A robot's folding sensor mast turns on eight identical pivots, and this is the pin in each. It passes through two cheeks whose outer faces are 58 mm apart, with 16.2 mm holes, and through a hollow post between them that turns on two plastic bushes of 16 mm bore, each bearing over 4 mm and centred about 19 mm to either side of the middle. In the two upper rear pivots it also carries, within the post, the eye of a 500 N gas spring, 20 mm wide with a bore of 16.05 mm and centred 4.5 mm from the middle. Wind, bumps and branches put up to 2 kN across the pivot, which moves only when the mast is folded by hand; the pin must not work loose or squeeze the cheeks together, has to come out with hand tools, stands in rain and dust, and is needed 480 times a year.

The plastic bushes decide the diameter, not the steel. 2 kN on two bushes of 16 × 4 mm is 16 MPa, which suits a joint that rarely moves. At 8 mm it would be 31 MPa. The pin itself bends with only about 16 MPa. Where it also carries the gas spring, the nearer bush sees up to about 20 MPa and the pin about 31 MPa, which both can bear.

I turn it from C45 bar in one piece with a 36 mm head, 6 mm thick, which covers the hole well and stops it on one side. The other end has an M8 thread 14 mm deep for a screw with a large washer.

The shank is 58.3 mm long, 0.3 mm more than the cheeks. The washer therefore tightens on the pin's end and leaves the cheeks free.

The diameter is turned to 15.95 mm, which leaves room for zinc plating in the 16 mm bushes. A 1 mm chamfer leads it through them. The head has a bevelled rim, a conical dimple 12 mm across and two milled flats for a 30 mm spanner. A plain round head would give a spanner no hold, so the pin would turn along while its screw, which has a locking patch, is tightened or undone. The flats take 3 mm off each side, through the whole height of the head, which still laps the cheek's hole by 6.9 mm there.

The model, in FreeCAD:

```python
"""Mast pin."""

import math
import FreeCAD as App
import Part
from FreeCAD import Vector

PITCH = {3: 0.5, 4: 0.7, 5: 0.8, 6: 1, 8: 1.25, 10: 1.5, 12: 1.75, 16: 2, 20: 2.5}  # ISO 261
TAP_DRILL = {3: 2.5, 4: 3.3, 5: 4.2, 6: 5, 8: 6.8, 10: 8.5, 12: 10.2, 16: 14, 20: 17.5}
PIN_THREAD = {8: 14, 12: 22}  # depth of the thread in the end of a pin or an axle
POST_W = 40
CHEEK_T = 8
CHEEK_GAP = 1
CHEEK_X = (POST_W + CHEEK_T) / 2 + CHEEK_GAP
MAST_PIN = 16
MAST_PIN_HEAD = 36
MAST_PIN_DIMPLE = 12
MAST_PIN_FLATS = 30  # across the head's flats, for a spanner
MAST_GRIP = 2 * CHEEK_X + CHEEK_T + 0.3


def tapped(shape, base, axis, d, depth):
    """Blind hole: the thread at its major diameter, and the tap drill's run and point beyond it."""
    core, deep = TAP_DRILL[d] / 2, depth + tap_run(d)
    shape = shape.cut(Part.makeCylinder(d / 2, depth, base, axis))
    shape = shape.cut(Part.makeCylinder(core, deep, base, axis))
    return shape.cut(Part.makeCone(core, 0, 0.6 * core, base + axis * deep, axis))


def tap_run(d):
    return math.ceil(3 * PITCH[d])


def turned(profile):
    """The solid that this outline of (diameter, z) gives about z."""
    points = [Vector(0, d / 2, z) for d, z in profile]  # the seam lies at +y, where the flats cut it off the head
    face = Part.Face(Part.makePolygon(points + points[:1]))
    return face.revolve(Vector(0, 0, 0), Vector(0, 0, 1), 360)


d = MAST_PIN
grip = MAST_GRIP
head = MAST_PIN_HEAD
screw = 8
dimple = MAST_PIN_DIMPLE
flats = MAST_PIN_FLATS

d -= 0.05
pin = turned([(0, 6 - dimple / 2), (dimple, 6), (head - 4, 6), (head, 4), (head, 0), (d, 0), (d, 1 - grip), (d - 2, -grip), (0, -grip)])
pin = pin.common(Part.makeBox(2 * head, flats, 3 * grip, Vector(-head, -flats / 2, -1.5 * grip)))  # the flats; the shank lies well within them
pin = tapped(pin, Vector(0, 0, -grip), Vector(0, 0, 1), screw, PIN_THREAD[screw])

result = pin.removeSplitter()
Part.show(result)
```
